A 25 mm pivot pin sits in a 12 mm steel lug on a warehouse vehicle, and this part must stop it from sliding out or turning. The pin has a flat-bottomed slot across one side: its floor is 8.3 mm from the pin's axis, and it runs from 0.2 mm behind the lug's outer face to 4.2 mm in front of it. The lug has two M6 threads, 21 mm from the axis on the slot's side and 13 mm to either side of the centre line. The pin carries up to 7 kN, and friction in its bushes can drag it with 0.7 kN along its axis and 9 N m round it. It must come out for service with the pin in place. Dry indoor use; 400 a year.

A flat plate that lies on the lug and reaches into the slot does both jobs: its faces stop the sliding and its straight edge stops the turning. I cut it by laser from 4 mm S235 and zinc plate it; it needs no bend.

At 4 mm it has 0.4 mm of play in the 4.4 mm slot. The edge stands 8.5 mm from the pin's axis, 0.2 mm off the slot's floor, so it goes in without force. It overlaps the pin by 4 mm, a segment of about 51 mm², which the 0.7 kN loads to 14 MPa.

The outline is 22 × 44 mm with 3 mm corners. That leaves at least 9 mm from each hole's centre to the nearest edge, enough to seat the M6 heads. The holes are 6.6 mm. The plate is symmetrical, so either face can lie on the lug.

CAD program (CadQuery, mm):

```python
"""Keeper plate."""

import cadquery as cq

PIN_D = 25
KEEPER = (22, 44)
KEEPER_T = 4
KEEPER_BITE = 4
KEEPER_SCREWS = [(21, -13), (21, 13)]
CLEAR = {3: 3.4, 4: 4.5, 5: 5.5, 6: 6.6, 8: 9, 10: 11}

result = (
    cq.Workplane("XY")
    .center(PIN_D / 2 - KEEPER_BITE + KEEPER[0] / 2, 0)
    .rect(*KEEPER)
    .extrude(KEEPER_T)
    .edges("|Z")
    .fillet(3)
    .faces(">Z")
    .workplane(origin=(0, 0, KEEPER_T))
    .pushPoints(KEEPER_SCREWS)
    .hole(CLEAR[6], KEEPER_T)
)
```
